In a fibre-optic plug without guide pins, this piece passes the spring's force to the ferrule. Distances run back from the ferrule's rear face.

- Ferrule: two open guide bores, 0.7 mm across and 4.6 mm apart, locate the piece.
- A fibre ribbon, 3.0 x 0.3 mm, passes through on the axis.
- Spring: an oval coil, 4.6 x 3 mm outside and 3.6 x 2 mm inside, starts at 1.8 mm. It pushes with 8.7 to 10.9 N and must stay centred on the ribbon.
- Travel: two fixed tips, 5.4 mm apart at 3.7 mm, must stop the piece after 1.3 mm.
- Room: a cavity 7.34 x 3.34 mm, in which the ferrule floats up to 0.15 mm each way without the piece rubbing.
- V-0 plastic, 400,000 a year.

A block 6.0 x 2.9 mm and 2.4 mm long leaves exactly 1.3 mm to the tips, and laps each of them by up to 0.3 mm. Its width also serves the moulding. The gate is on an end face, which stands 0.67 mm from the cavity wall, or 0.495 mm with the ferrule floated aside and the stubs' 0.025 mm play in their bores taken up. A 0.5 mm gate scar could touch, so the scar must stay within 0.4 mm.

The height of 2.9 mm leaves 0.22 mm to the cavity above and below. Float and stub play together take 0.175 mm, so 0.045 mm stays free. A block as high as the spring, 3.0 mm, would have only 0.17 mm and could rub. The coil overhangs the floor by 0.05 mm above and below, which its 0.5 mm wire can spare.

The ribbon passes through a 3.5 x 1.2 mm slot. That is smaller than the spring's inside, so the coil bears all round on solid floor. The floor lies in a cup 0.6 mm deep, open above and below, whose curved end walls hold the coil with 0.05 mm play. They are 0.65 mm thick in the middle and thin to 0.23 mm at their ends.

Two stubs, 0.65 mm across and 0.8 mm long, enter the guide bores; chamfered points help them in. Everything draws in one direction, so a plain two-part tool moulds it, in V-0 glass-filled PBT.

The part in CadQuery (millimetres):

```python
"""Pin keeper. It is narrower and lower than the ferrule's rear flange, which is 7 x 3 mm, so that it and its gate's scar clear the cavity wherever the ferrule floats."""

import cadquery as cq

PLAY = 0.1
FILLET = 0.2
GUIDE_SPACING = 4.6
KEEPER_W, KEEPER_H, KEEPER_L, CUP_L, PASSAGE_W, PASSAGE_H, STUB_D, STUB_L = 6, 2.9, 1.8, 0.6, 3.5, 1.2, 0.65, 0.8
MAIN_SPRING = dict(wire=0.5, wide=4.6, high=3, active_coils=8, free_length=15.9)


def level(z):
    return cq.Workplane("XY", origin=(0, 0, z))


keeper = level(0).rect(KEEPER_W, KEEPER_H).extrude(KEEPER_L + CUP_L).edges("|Z").fillet(FILLET)
keeper = keeper.cut(level(0).slot2D(PASSAGE_W, PASSAGE_H).extrude(KEEPER_L + CUP_L))

# The main spring bears all round on the floor of a cup, which centres it on the fibre row
cup = level(KEEPER_L).slot2D(MAIN_SPRING["wide"] + PLAY, MAIN_SPRING["high"] + PLAY).extrude(CUP_L)
gap = level(KEEPER_L).rect(PASSAGE_W, 2 * KEEPER_H).extrude(CUP_L)
keeper = keeper.cut(cup).cut(gap)

# Pointed stubs enter the ferrule's guide bores from behind
stubs = (
    level(0)
    .pushPoints([(-GUIDE_SPACING / 2, 0), (GUIDE_SPACING / 2, 0)])
    .circle(STUB_D / 2)
    .extrude(-STUB_L)
    .faces("<Z")
    .edges()
    .chamfer(PLAY)
)

result = keeper.union(stubs)
```
